We need a support that holds the drive plate of a bench fraction collector above its sheet-metal floor. Four of them stand under the plate.

- The floor's top face is the datum. The plate's underside lies 62.8 mm above it, parallel.
- An M4 x 8 screw comes up through the 1.2 mm floor, and another comes down through the 3 mm plate, both on the support's axis. The holes there are 4.5 mm.
- At the tightest place a pulley flange turns 7 mm from that axis.
- Worst load on one support, when someone shoves the instrument's arm: 25 N sideways at the top and 100 N along the axis.
- Dry, inside a closed case.

2,400 a year.

The two faces fix the length at 62.8 mm, and both ends must take an M4 screw. That is a plain turned piece: 8 mm aluminium bar, faced and tapped at both ends, with 0.4 mm chamfers.

Taken as a cantilever, 25 N x 62.8 mm is 1.57 N m. Over the 47 mm³ of the drilled end that gives 33 MPa, and 100 N along the axis adds 3. Aluminium 6061-T6 yields at about 275 MPa.

An 8 mm bar leaves 2 mm of wall round the thread and 3 mm to the pulley flange. Each thread is 9 mm deep. The lower screw enters 6.8 mm and the upper 5 mm, so neither can bottom before it clamps. Both ends are alike, so the pillar cannot be fitted upside down.

The part in FreeCAD (millimetres):

```python
"""Drive pillar."""

import math
import FreeCAD as App
import Part
from FreeCAD import Vector

FLOOR = 8  # underside over the bench
SHEET = 1.2
BASE = FLOOR + SHEET
STAY_D, STAY_TAP = 8, 9
PLATE_Z = 72
THREAD = {1.6: 0.35, 2: 0.4, 2.5: 0.45, 3: 0.5, 4: 0.7, 5: 0.8}  # ISO metric coarse


def tan(angle):
    return math.tan(math.radians(angle))


def tap_depth(d, depth):
    return depth + 3 * THREAD[d]


def tapped(d, depth):
    """A blind tapped hole down from z = 0, with the tap drill's run-on and point."""
    core, end = (d - THREAD[d]) / 2, -tap_depth(d, depth)
    point = core / tan(59)
    thread_bore = Part.makeCylinder(d / 2, depth, Vector(0, 0, -depth))
    run_on = Part.makeCylinder(core, -depth - end, Vector(0, 0, end))
    tip = Part.makeCone(0, core, point, Vector(0, 0, end - point))
    return thread_bore.multiFuse([run_on, tip]).removeSplitter()


length = PLATE_Z - BASE
thread = 4
edge = 0.4

part = Part.makeCylinder(STAY_D / 2, length)
part = part.makeChamfer(edge, [e for e in part.Edges if isinstance(e.Curve, Part.Circle)])

hole = tapped(thread, STAY_TAP)
part = part.cut(hole.translated(Vector(0, 0, length)))
part = part.cut(hole.rotated(Vector(0, 0, 0), Vector(1, 0, 0), 180))

result = part
Part.show(result)
```
